A laser cabin's wall is a steel grid covered with separate sheets. The sheet wanted here also carries a status display and a camera.

- Its bay is 940 mm wide and 940.7 mm high between grid lines. Other sheets fill the next bays, and every joint needs a gap for welding.
- Frame members run behind all four grid lines and reach at least 16 mm into the bay.
- From the bay's lower left corner, seen from inside the cabin, the display's lead passes at 620 mm along and 210.7 mm up, and the camera's at 470 and 560.7 mm. Each housing covers its own lead.
- The leads are up to 6 mm thick and run in rubber grommets for 16 mm holes.
- Display 6 kg, camera 0.4 kg outside; a 0.6 kg module inside. All sit on welded M6 studs.
- Scattered light from a 150 W CO2 laser must not pass.
- 20 a year.

Any steel sheet stops scattered CO2 light, so stiffness and welding set the thickness. I take 1.52 mm DC01: it accepts M6 weld studs, carries 7 kg of devices, and the sheet weighs only about 10 kg.

The sheet is 936 × 936.7 mm, 2 mm short of each grid line. That leaves a 4 mm seam to each neighbour, with a frame member behind it, so the seam can be stitch-welded and light has no straight way out. Each edge laps the frame by at least 14 mm.

Two 16 mm holes take the grommets. From the sheet's own corner they lie at 618 / 208.7 mm and 468 / 558.7 mm, because the sheet starts 2 mm inside the bay. Both come out behind a housing, which shades them.

There are no fixing holes: the studs are welded on, so nothing else needs sealing. Laser cutting gives outline and holes in one step; paint follows welding.

The part in OpenSCAD (millimetres):

```openscad
// Display panel. The leads of display and camera pass behind their housings

$fn = 96;

CABIN_Y = 4700;
CABIN_Z = 3000;
MID_Y = CABIN_Y / 2;
SKID = 177.8;
SKIN = 1.52;
SEAM = 4;  // between panels
PANEL_HOLE = 16;
COURSE = (CABIN_Z - SKID) / 3;
SIDE_BAY = CABIN_Y / 5;
DISPLAY_AT = [2500, 2270];
BAY_CAMERA_AT = [MID_Y, 2620];
eps = 0.01;

// Round holes straight through a flat piece.
module pierce(spots, d, top) {
    difference() {
        children();
        for (p = spots)
            translate([p[0], p[1], -eps])
                cylinder(d = d, h = top + 2 * eps);
    }
}

function course_z(course) = SKID + course * COURSE + SEAM / 2;

length = SIDE_BAY - SEAM;
width = COURSE - SEAM;
t = SKIN;
spots = [for (p = [DISPLAY_AT, BAY_CAMERA_AT])
    [p[0] % SIDE_BAY - SEAM / 2, p[1] - course_z(2)]];
d = PANEL_HOLE;

pierce(spots, d, t)
    cube([length, width, t]);
```
